A filter slide crosses the beam of a photon detector, and room light can creep along the play above and below it. This part closes that play round the beam on one face of the slide. The same part serves both faces.

Datum: beam axis.
- The slide is 8 mm thick, in a channel 8.3 mm high, and moves at 100 mm/s.
- The seat in the channel's floor, and the same in its roof, is a round recess 31.2 mm across and 2.4 mm deep, round a 25.1 mm lens bore.
- Each seal is glued into its seat.
- The slide may lie against either face of the channel.
- The drive has 7 N in all for the slide and both seals.
- The slide's end, bevelled 1.5 mm, is pushed in past the seals by hand.
- It must shed nothing onto the lenses.
- 600 a year.

Only a soft, opaque material can follow a moving face with 7 N to spare, so this is a ring of soft black felt, SAE F-13. Harder wiper felt could stall the slide. A steel-rule die costs little and cuts 600 rings a year clean; a laser would char the felt's edges, and the char could fall onto the lenses.

The ring is 25 mm inside and 31 mm outside. That fills the seat's ledge with 0.1 mm of room at the outside and covers the lens bore's edge by a hair.

Thickness decides the seal. At 3 mm the ring stands 0.6 mm out of its seat. With the slide centred, 2.55 mm is left for it, a squeeze of 15%. With the slide against one face, one ring is squeezed 20% and the other still 10%, so neither loses contact. The drag and any loose fibres are to be tested.

The model, in build123d:

```python
"""Slide wiper."""

from build123d import *

UP = (0, 0, 1)
DOWN = (0, 0, -1)
WIPER = (25, 31, 3)
ON_BASE = (Align.CENTER, Align.CENTER, Align.MIN)
CUT = Mode.SUBTRACT


def rod(d, zs, at=(0, 0), mode=Mode.ADD):
    with Locations((*at, min(zs))):
        Cylinder(d / 2, abs(zs[1] - zs[0]), align=ON_BASE, mode=mode)


def drill(points, d, depth, way=DOWN):
    with Locations(*[Plane(p, z_dir=way) for p in points]):
        Cylinder(d / 2, depth, align=ON_BASE, mode=CUT)


bore, outside, t = WIPER
with BuildPart() as ring:  # round the beam, over and under the emission slide: it shuts the case's light out of the channel's play
    rod(outside, (0, t))
    drill([(0, 0, 0)], bore, t, UP)

result = ring.part
```
